One arm of a single-stage scissor lift for 5 t. Datum: centre pivot, x along the arm, y up, positive x towards the deck pivot.

- Eyes: roller axle 45 mm at x = -437; bushes of 65 mm outside at 0 and 44 mm at +437.
- Inboard face: a 90 mm beam joins it at (345, 6), a 60 mm tube at (-325, -2), and the axle's keeper takes two M8 screws at (-405, ±18).
- Loads, raised to 28°: roller 15.4 kN up, deck pivot 11 kN down, centre pin 80 kN; the beam brings 77 kN along the arm and 7.9 kN m.
- Room with the deck down: ribs above at (25, 66) and (196, 60); a crossbeam below at (-341, -60). Flat surfaces lie 44.5 from both end pivots: above the deck pivot and below the roller's. The deck's upright end beam is nearer, 41 beyond the deck pivot.
- 20 a year.

The arm wants depth, and the folded lift decides where it may have it. Above, ribs press on the deck half; below, a crossbeam presses on the roller half. So the edges are skewed: the upper one peaks at 78 over x = -230, the lower one at 78 under x = +230. That keeps about 128 of depth through the centre eye and passes the nearest rib by 3 mm. Ends of 38 radius turn freely, 3 mm from the deck's end beam and 6.5 from the other flats.

It is 40 mm S355, flame cut. The worst section is through the centre eye, 128 deep less the 65 bore: the roller's 15.4 kN x cos 28° x 437 = 5.9 kN m gives 62 MPa, and the push along the arm 28 more. Over the beam's middle the arm's upper edge runs 7 inside the beam's rim, so the seam ends on the plate's edge. Beside the beam, where the arm is about 110 deep, the sum is about 87 MPa.

Eyes are drilled and honed, with 1 mm lead-ins for pressing the bushes. The keeper's M8 threads are blind, 14 deep.

The model, in build123d:

```python
"""Right outer arm."""

from math import acos, atan2, cos, dist, sin
from build123d import *

LEAD_IN = 1
ARM_HALF = 437
ARM_T, ARM_END_R, ARM_KINK = 40, 38, (230, 78)
BUSH_OD = 44
CENTRE_BUSH_OD = 65
TRACK_AXLE_D = 45
KEEPER_SCREWS, KEEPER_TAP_DEPTH = [(-18, 32), (18, 32)], 14
PITCH = {3: 0.5, 4: 0.7, 5: 0.8, 6: 1, 8: 1.25, 10: 1.5, 12: 1.75, 16: 2, 20: 2.5}
MIDDLE = [(0, 0)]
FROM_BASE = (Align.CENTER, Align.CENTER, Align.MIN)


def boss(d, z0, z1, at=MIDDLE, mode=Mode.ADD):
    with Locations([(x, y, min(z0, z1)) for x, y in at]):
        Cylinder(d / 2, abs(z1 - z0), align=FROM_BASE, mode=mode)


def bore(d, z0, z1, at=MIDDLE):
    boss(d, z0, z1, at, Mode.SUBTRACT)


def tapped(d, face, depth, at=MIDDLE):
    """A blind thread from a face; its core hole goes three pitches deeper."""
    bore(d, face, face + depth, at)
    bore(round(d - PITCH[d] + 0.01, 1), face, face + depth + 3 * PITCH[d] * (1 if depth > 0 else -1), at)


def holes(d, at):
    with Locations(list(at)):
        Circle(d / 2, mode=Mode.SUBTRACT)


def lead_ins(part, length, *eyes):
    """Chamfers both mouths of the eyes given as (diameter, x)."""
    chamfer([e for e in part.edges().filter_by(GeomType.CIRCLE) for d, x in eyes for z in (0, length)
             if abs(2 * e.radius - d) < 0.01 and (e.arc_center - Vector(x, 0, z)).length < 0.01], LEAD_IN)


def tangent(start, centre, r, side):
    """Where a line from start touches the circle."""
    turn = atan2(start[1] - centre[1], start[0] - centre[0]) + side * acos(r / dist(start, centre))
    return centre[0] + r * cos(turn), centre[1] + r * sin(turn)


ARM_KEEPER_SCREWS = [(y - ARM_HALF, x) for x, y in KEEPER_SCREWS]
lean = -1
centre_bore = CENTRE_BUSH_OD
keeper_face = 0

kinks = [(lean * ARM_KINK[0], ARM_KINK[1]), (-lean * ARM_KINK[0], -ARM_KINK[1])]
with BuildPart() as arm:
    with BuildSketch():
        with BuildLine():
            for s, (first, second) in ((1, kinks), (-1, kinks[::-1])):
                end = (s * ARM_HALF, 0)
                nose = ThreePointArc(tangent(first, end, ARM_END_R, -1), (s * (ARM_HALF + ARM_END_R), 0), tangent(second, end, ARM_END_R, 1))
                Line(first, nose @ 0)
                Line(nose @ 1, second)
        make_face()
        holes(TRACK_AXLE_D, [(-ARM_HALF, 0)])
        holes(centre_bore, MIDDLE)
        holes(BUSH_OD, [(ARM_HALF, 0)])
    extrude(amount=ARM_T, dir=(0, 0, 1))
    lead_ins(arm, ARM_T, (TRACK_AXLE_D, -ARM_HALF), (centre_bore, 0), (BUSH_OD, ARM_HALF))
    tapped(8, keeper_face, -KEEPER_TAP_DEPTH if keeper_face else KEEPER_TAP_DEPTH, ARM_KEEPER_SCREWS)

result = arm.part
```
